Rain collects on the deck of a parcel robot and must not run into the bins that hang through it. Design the raised edge round the smallest bin's opening.

Heights are from the deck's underside. The deck is 3 mm aluminium 5052. The bin's mouth measures 216 x 107 mm outside, with 15 mm corners, and rises to 7 mm. A rubber apron will be pushed over your edge and lap into the bin. It needs 3 mm between bin and edge, and adds 1.5 mm above and outside it, where its skirt reaches down to 4 mm. A lid slides past at 13 mm, and a toothed rack runs 9 mm from the bin's rear wall.

The edge must stay watertight at the deck and stand the apron being pulled off for service. Two per robot, 200 a year.

I bend the edge from 2 x 10 mm flat bar into a closed frame and weld it into the deck's opening. Drawing a collar out of the deck would need a press tool for each bin size. The alloy is 5052-H32, the same as the deck, so the two weld well, and a weld all round, and up the full height of the bar's butt joint, is also the seal. It is laid by laser from below, with the deck clamped flat: the apron's skirt ends 1 mm above the deck, and a bead on top would keep it from seating.

The inside is 222 x 113 mm, 3 mm clear of the bin everywhere. The corners have an 18 mm inner radius, nine times the thickness, which this bar takes cold.

The lower edge is flush with the deck's underside, so the frame stands 7 mm above the deck. With the apron on, the top is at 11.5 mm, 1.5 mm under the lid. At the rear, frame and apron take 6.5 mm of the 9 mm beside the rack.

CAD program (CadQuery, mm):

```python
"""Small coaming."""

import cadquery as cq

ROWS = {"small": (143, 280), "medium": (-78, 113), "large": (-400, -108)}  # rear and front edge of each opening
BIN_WIDE = 216
BIN_R = 15
BIN_GAP = 3
COAMING = (2, 10)
BIN_Y = {row: (rear + 16, front - 14) for row, (rear, front) in ROWS.items()}


def bin_opening(row, gap=BIN_GAP):
    return (
        cq.Sketch()
        .rect(BIN_WIDE + 2 * gap, BIN_Y[row][1] - BIN_Y[row][0] + 2 * gap)
        .vertices()
        .fillet(BIN_R + gap)
        .reset()
    )


row = "small"

opening = cq.Workplane("XY").placeSketch(bin_opening(row)).extrude(COAMING[1])

result = (
    cq.Workplane("XY")
    .placeSketch(bin_opening(row, BIN_GAP + COAMING[0]))
    .extrude(COAMING[1])
    .cut(opening)
)
```
